Please design the mount for the main switch and fuse at the tail of a walking robot, reachable from behind. It hangs under a flat base plate; call the plate's underside z = 0.

Two M3 screws, 62 mm apart, fix it from below into posts above the plate. Their heads are 5.7 mm across and 1.65 mm high. The panel's rear face should be 10 mm behind them.

Switch and fuse holder both have M12 bushings with a flat 5.4 mm from the centre, and nuts 15 mm across flats. The switch body, 18 mm high, 29 mm wide and 18 mm deep, sits in front of the panel and reaches under one screw. The fuse's cap is 15 mm across.

A thumb pushes with up to 20 N. Nothing may hang lower than z = -35. Indoor use, 100 a year.

One fold gives both faces: a flange under the base plate and an upright panel behind. In 5052-H32, 1.9 mm, it is laser-cut, bent at 2 mm inside radius and anodised.

The height of the bushings is the choice that matters. At 14 mm below the base plate, the switch body's top is at z = -5 and clears the screw head, which ends at z = -3.55, by about 1.4 mm. The nut's corners also stay 1.4 mm below the bend, so the nut seats flat. The panel ends at z = -25.

Switch and fuse sit 36 mm apart on a 76 mm width, which leaves room to grip the cap beside the lever. Each hole copies the bushing's flat with 0.1 mm of play, so neither part turns when its nut is tightened.

A 20 N push bends the fold with 280 N·mm, about 6 MPa.

The model, in OpenSCAD:

```openscad
// Switch panel. Its origin is where its rear face meets the underside of the base plate.

$fn = 96;
eps = 0.01;

M3_CLEAR = 3.4;
PLATE_T = 1.9;
PANEL_X = -113;
PANEL_W = 76;
PANEL_H = 25;
PANEL_FLANGE = 16;
PANEL_R = 2;
PANEL_OUT = PANEL_R + PLATE_T;
PANEL_DROP = 14;
SWITCH_Y = 20;
FUSE_Y = -16;
M12 = 12;
M12_FLAT = 5.4;
M12_PLAY = 0.1;
PANEL_HOLES = [for (y = [-31, 31]) [-103, y]];
FLANGE_CORNER_R = 3;
FACE_CORNER_R = 8;


// The flat keeps switch and fuse holder from turning in the panel.
module bushing_outline(play = 0) {
    difference() {
        circle(M12 / 2 + play);
        translate([M12_FLAT + play, -M12 / 2]) square(M12);
    }
}

module panel_flange_outline() {
    difference() {
        hull() {
            translate([PANEL_OUT, -PANEL_W / 2]) square([1, PANEL_W]);
            for (side = [-1, 1])
                translate([PANEL_FLANGE - FLANGE_CORNER_R, side * (PANEL_W / 2 - FLANGE_CORNER_R)])
                    circle(FLANGE_CORNER_R);
        }
        for (p = PANEL_HOLES)
            translate([p[0] - PANEL_X, p[1]]) circle(M3_CLEAR / 2);
    }
}

// X points up, from the underside of the base plate.
module panel_face_outline() {
    difference() {
        hull() {
            translate([-PANEL_OUT - 1, -PANEL_W / 2]) square([1, PANEL_W]);
            for (side = [-1, 1])
                translate([-PANEL_H + FACE_CORNER_R, side * (PANEL_W / 2 - FACE_CORNER_R)])
                    circle(FACE_CORNER_R);
        }
        for (y = [SWITCH_Y, FUSE_Y])
            translate([-PANEL_DROP, y]) bushing_outline(M12_PLAY);
    }
}

// A bend in sheet: its outer face starts at the origin, runs toward +x and turns down.
// Both ends reach eps into the sheet that they join.
module fold(width, thickness, radius) {
    outer = radius + thickness;
    steps = $fn / 4;
    rotate([90, 0, 0])
        linear_extrude(width, center = true)
            polygon(concat(
                [for (i = [0:steps]) let (a = 90 - 90 * i / steps)
                    [outer * cos(a), outer * sin(a) - outer]],
                [[outer, -outer - eps], [radius, -outer - eps]],
                [for (i = [0:steps]) let (a = 90 * i / steps)
                    [radius * cos(a), radius * sin(a) - outer]],
                [[-eps, -thickness], [-eps, 0]]
            ));
}


union() {
    translate([0, 0, -PLATE_T])
        linear_extrude(PLATE_T) panel_flange_outline();
    translate([PANEL_OUT, 0, 0])
        rotate([0, 0, 180]) fold(PANEL_W, PLATE_T, PANEL_R);
    translate([PLATE_T, 0, 0])
        rotate([0, -90, 0])
            linear_extrude(PLATE_T) panel_face_outline();
}
```
